Design the flag that tells a linear axis where its carriage is. It rides on the carriage's side at up to 500 mm/s and cuts the light beams of three slot sensors: home and two end limits.

Heights are from the machine bed, distances outward from the carriage's side face. That face is flat, 140 mm long, from z 51 to 77.5, with two M5 threads 7 mm deep at z 61, 25 mm either side of its middle. The sensors stand on the fixed base, 0.5 to 14.5 mm out, with their tops at z 45. Their slots are open above and at both ends, run from 5 to 10 mm out and have their floor at z 36.

The sensors slide along the travel for setting. Each limit trips 2 mm past the stroke and must stay tripped in a runaway, which we estimate reaches 16.5 mm past it. Stay within 15.5 mm outward and below z 78. Indoors, dry; 1,500 a year.

A strip straight down from the carriage's face would run into the sensors, which start only 0.5 mm further out. So the flag steps outward above them and then drops into their slots. Two bends in 0.6 mm DC01 sheet do this. The blank is laser-cut, so it needs no press tool, and zinc plating protects the steel.

The blade's middle is 7.5 mm out, in the centre of the 5 mm slot, with 2.2 mm free on each side. It ends at z 38: 7 mm deep in the slot and 2 mm above its floor. The step's underside, at z 53, passes 8 mm over the sensors.

The blade is 15 mm wide along the travel. A limit that trips at 2 mm therefore stays covered until 17 mm past the stroke, beyond the 16.5 mm of a runaway.

The fixing plate is 70 × 13 mm, with two plain 5.5 mm holes; the sensors provide the adjustment. The first bend starts 0.8 mm below the plate's edge, so it needs no relief cuts.

The part in FreeCAD (millimetres):

```python
"""Sensor flag. Built on the carriage's side face, with x along the travel, y up from the machine bed and z outward. Its blade steps out into the sensors' beams."""

import FreeCAD as App
import Part
from FreeCAD import Vector

base_half = 67.5
wing_out = 67
side_hole_y = 25
side_hole_z = 61
sensor_depth = 14
beam_x = base_half + sensor_depth / 2
flag_length, flag_z1, flag_z2, flag_corner = 70, 55, 68, 1  # its plate
flag_width, flag_thick, flag_bend, flag_step_z, flag_z0 = 15, 0.6, 0.6, 53, 38  # its blade
METRIC = {3: (0.5, 3.4, 6), 4: (0.7, 4.5, 7.5), 5: (0.8, 5.5, 9.5), 6: (1, 6.6, 11)}


def edges_at(shape, y, z):
    """The edges of the blade along x at y and z."""
    return [e for e in shape.Edges if abs(e.CenterOfMass.y - y) < 0.01 and abs(e.CenterOfMass.z - z) < 0.01]


inner, outer = (beam_x - wing_out + side * flag_thick / 2 for side in (-1, 1))
step_top = flag_step_z + flag_thick

plate = Part.makeBox(flag_length, flag_z2 - flag_z1, flag_thick, Vector(-flag_length / 2, flag_z1, 0))
plate = plate.makeFillet(flag_corner, [e for e in plate.Edges if abs(e.CenterOfMass.z - flag_thick / 2) < 0.01])
for end in (1, -1):
    plate = plate.cut(Part.makeCylinder(METRIC[5][1] / 2, flag_thick + 2, Vector(end * side_hole_y, side_hole_z, -1)))

points = [(0, flag_z1), (0, flag_step_z), (inner, flag_step_z), (inner, flag_z0), (outer, flag_z0), (outer, step_top),
          (flag_thick, step_top), (flag_thick, flag_z1), (0, flag_z1)]
profile = Part.makePolygon([Vector(-flag_width / 2, y, z) for z, y in points])
blade = Part.Face(profile).extrude(Vector(flag_width, 0, 0))
blade = blade.makeFillet(flag_bend + flag_thick, edges_at(blade, flag_step_z, 0) + edges_at(blade, step_top, outer))
blade = blade.makeFillet(flag_bend, edges_at(blade, flag_step_z, inner) + edges_at(blade, step_top, flag_thick))

flag = plate.fuse(blade).removeSplitter()
flag = flag.makeFillet(flag_corner, [e for e in flag.Edges
                                     if abs(e.CenterOfMass.y - flag_z0) < 0.01 and abs(e.CenterOfMass.x) > 0.01])

result = flag
Part.show(result)
```
